A fuse link's striker is held cocked by a thin wire buried in sand. This part carries the spring's pull from the striker to that wire.

- The pull is 60 N, constant for 20 years. When the wire melts, the part moves 30 mm outward.
- Datum: the point where the wire crosses the axis; outward is positive.
- The wire is 0.3 mm thick and crosses the axis at the datum. It must not be nicked.
- At +31 to +33.6 mm lies a seal chamber 5 mm across, with an O-ring of 1.8 mm bore and 1.8 mm cord. The seal must stay tight before, during and after the stroke.
- Holes of 2.2 mm guide the part on both sides of the seal.
- The outer end finishes at +91.9 mm inside a moulded plastic piece up to 6.2 mm across, which must grip it against the pull.
- 30,000 a year.

A smooth, rustproof sliding surface for the seal suggests drawn stainless wire. At 2 mm across it runs in the 2.2 mm holes and squeezes the O-ring to 1.5 mm, or 17 %.

The outer end is headed to 3.6 × 1.2 mm, which gives the plastic a shoulder to hold without a separate part. The other end has a 0.8 mm eye, 2 mm from the tip, for a total length of 93.9 mm. The eye is sunk to 1.3 mm from both sides and tumbled, so the loaded wire meets no sharp edge.

After the 30 mm stroke the sunk eye reaches +30.65 mm. The seal chamber starts at +31 mm, so the O-ring still closes on full rod.

The weakest section is across the eye, about 1.55 mm², where 60 N gives 39 MPa. Strength is no concern; the seal and the eye set the diameter. The tip is chamfered to pass the O-ring.

The model, in CadQuery:

```python
"""Tie rod.

The solid's z runs outward from the tip, so the datum lies at z = 2, in the eye.
Names that end in _z are places measured from the middle of the fuse link.
"""

import cadquery as cq

body_l = 291.5
contact_l = 34
pin_recess = 1.5
nose_l = 4.5
pocket_l = 3
housing_t = 0.8
spring_l = 54
rod_d = 2
rod_head_d = 3.6
rod_head_h = 1.2
rod_chamfer = 0.3
eye_d, eye_sink, eye_inset = 0.8, 1.3, 2
insulator_t = 2
head_cover = 1.5
socket_l = 5.6
bridge_l = 35
fork_l = 9
end_z = body_l / 2 + contact_l
nose_z = end_z - pin_recess
insulator_z = nose_z - nose_l
spring_z = insulator_z - insulator_t - spring_l
bridge_z = spring_z - housing_t - socket_l - bridge_l
eye_z = bridge_z + fork_l - eye_inset  # so far in that the rod fills its seal over the whole stroke
rod_z = eye_z - eye_inset
rod_l = insulator_z + pocket_l - head_cover - rod_z

rod = (
    cq.Workplane("XY")
    .circle(rod_d / 2)
    .extrude(rod_l - rod_head_h)
    .faces("<Z")
    .chamfer(rod_chamfer)
    .faces(">Z")
    .workplane()
    .circle(rod_head_d / 2)
    .extrude(rod_head_h)
)

# cross hole, countersunk at 90 degrees on both sides
sink_h = (eye_sink - eye_d) / 2
eye = (
    cq.Workplane("XZ", origin=(0, 0, eye_inset))
    .polyline([
        (-rod_d / 2, 0),
        (-rod_d / 2, eye_sink / 2),
        (-rod_d / 2 + sink_h, eye_d / 2),
        (rod_d / 2 - sink_h, eye_d / 2),
        (rod_d / 2, eye_sink / 2),
        (rod_d / 2, 0),
    ])
    .close()
    .revolve(360, (0, 0), (1, 0))
)

result = rod.cut(eye)
```
